Driven rear wheel for a toy buggy: 100,000 a year, two on each car. Take the tyre's middle plane as datum, outboard positive.

- Axle: steel, 2.0 mm, with straight knurls 2.08 mm over the crests at its end, which lies at +4.5 mm. The wheel must turn with it and be placed by it.
- Bearing flange: 5.6 mm across, fixed, its face at -5.0 mm. Keep about 0.5 mm away.
- Tyre: a plain rubber band, 42 mm inside, 2 mm thick and 2.6 mm wide before stretching. It has to stay on under drive.

If one wheel lifts, the other takes the full stall torque of 6 mN m. A child's push adds 10 N upward. The wheel is seen from outside and should look like a thin-spoked racing wheel. The mould should do without side slides.

Nothing slides in this wheel, so ABS will do; it only has to grip the axle. The bore is 1.98 mm, 0.1 mm under the knurls' crests, and 9 mm long. At stall the grip must hold 6 mN m / 1 mm = 6 N round the shaft, spread over that length. The axle's end stops on the bore's floor and so sets the track.

The hub begins at -4.5 mm, half a millimetre from the bearing, with a 5 mm collar that leaves 1.5 mm of wall. Outboard it runs out in a cone to +8.2 mm, with a 1.2 mm hole in its tip.

The 43 mm seat stretches the tyre by 1 mm. Five lugs a side, 0.7 mm high, hold its edges. They are staggered, so a mould with a stepped parting releases them without slides. Five tapered spokes join the hub to a rim 4.8 mm wide.

The model, in CadQuery:

```python
"""Rear wheel."""

import math
import cadquery as cq

DRAFT = 1
EDGE_BREAK = 0.2
MERGE = 0.5
PRESS = 0.02
LEAD_IN = 0.3
REAR_R = 23
REAR_Y = 40.5
TYRE_T = 1.5
RIM_W, RIM_T, RIM_BEVEL, LUG_H, LUG_T, LUG_ARC = 4.8, 1.2, 0.15, 0.7, 1, 30
SPOKES, SPOKE_ROOT, SPOKE_TIP, SPOKE_BLEND, SPOKE_DEPTH, SPOKE_TIP_DEPTH, SPOKE_DRAFT = 5, 2.8, 1.4, 4, 4.2, 2.2, 4
HUB_D = 6.4
REAR_HUB_IN = 4.5
REAR_HUB_OUT = 8.2
REAR_HUB_TIP = 4.2
HUB_HOLE = 1.2
REAR_HUB_COLLAR = 5
REAR_HUB_NECK = 5.8
AXLE_D = 2
AXLE_L = 90


def tan(degrees):
    return math.tan(math.radians(degrees))


def flipped(points):
    return [(x, -y) for x, y in points]


def whole(half):
    """An outline from its upper half, at positive y."""
    return half + [p for p in flipped(half)[::-1] if p[1]]


def turned(points, angle=360):
    """A solid turned about z from an outline of (radius, z) points."""
    return cq.Workplane("XZ").polyline(points).close().revolve(angle, (0, 0, 0), (0, 1, 0))


def star(reach):
    """The outline of the spokes, blended where they meet."""
    slope = (SPOKE_ROOT - SPOKE_TIP) / 2 / reach
    half = math.pi / SPOKES
    notch = SPOKE_ROOT / 2 / (math.sin(half) + slope * math.cos(half))
    tip, tip_angle = math.hypot(reach, SPOKE_TIP / 2), math.atan2(SPOKE_TIP / 2, reach)
    points = []
    for i in range(SPOKES):
        for r, a in [(tip, -tip_angle), (tip, tip_angle), (notch, half)]:
            a += 2 * half * i
            points.append((r * math.cos(a), r * math.sin(a)))
    return (
        cq.Sketch()
        .polygon([*points, points[0]])
        .vertices(cq.selectors.BoxSelector((-HUB_D, -HUB_D, -1), (HUB_D, HUB_D, 1)))
        .fillet(SPOKE_BLEND)
    )


def spoked_rim(radius):
    """Rim and five spokes about z; the lugs that keep the tyre on are staggered so that the mould needs no slides."""
    seat = radius - TYRE_T
    inner = seat - RIM_T
    spokes = (
        cq.Workplane("XY")
        .placeSketch(star(inner + MERGE))
        .extrude(SPOKE_DEPTH / 2 + EDGE_BREAK, taper=SPOKE_DRAFT)
        .mirror("XY", union=True)
        .intersect(turned(whole([(0, SPOKE_DEPTH / 2), (HUB_D / 2, SPOKE_DEPTH / 2), (seat, SPOKE_TIP_DEPTH / 2)])))
    )
    lug = turned(
        [(seat - MERGE, RIM_W / 2 - LUG_T), (seat + LUG_H, RIM_W / 2 - LUG_T), (seat + LUG_H, RIM_W / 2), (seat - MERGE, RIM_W / 2)],
        LUG_ARC,
    ).rotate((0, 0, 0), (0, 0, 1), -LUG_ARC / 2)
    rim = turned(
        whole([(inner, 0), (inner + RIM_W / 2 * tan(2 * DRAFT), RIM_W / 2), (seat - RIM_BEVEL, RIM_W / 2), (seat, RIM_W / 2 - LUG_T)])
    ).union(spokes)
    for i in range(SPOKES):
        angle = 360 / SPOKES * i
        rim = rim.union(lug.rotate((0, 0, 0), (0, 0, 1), angle + 180 / SPOKES))
        rim = rim.union(lug.mirror("XY").rotate((0, 0, 0), (0, 0, 1), angle))
    return rim


hub = turned(
    [
        (0, -REAR_HUB_IN),
        (REAR_HUB_COLLAR / 2, -REAR_HUB_IN),
        (HUB_D / 2, 0),
        (REAR_HUB_NECK / 2, SPOKE_DEPTH / 2 + EDGE_BREAK),
        (REAR_HUB_TIP / 2, REAR_HUB_OUT),
        (0, REAR_HUB_OUT),
    ]
)
# the axle's end stops on the floor of this bore
bore = (
    cq.Workplane("XY", origin=(0, 0, -REAR_HUB_IN))
    .circle((AXLE_D - PRESS) / 2)
    .extrude(REAR_HUB_IN + AXLE_L / 2 - REAR_Y)
)
wheel = (
    spoked_rim(REAR_R)
    .union(hub)
    .cut(bore)
    .faces(">Z")
    .workplane(origin=(0, 0, REAR_HUB_OUT))
    .hole(HUB_HOLE)
    .faces("<Z")
    .edges(cq.selectors.RadiusNthSelector(0))
    .chamfer(LEAD_IN)
)

result = wheel
```
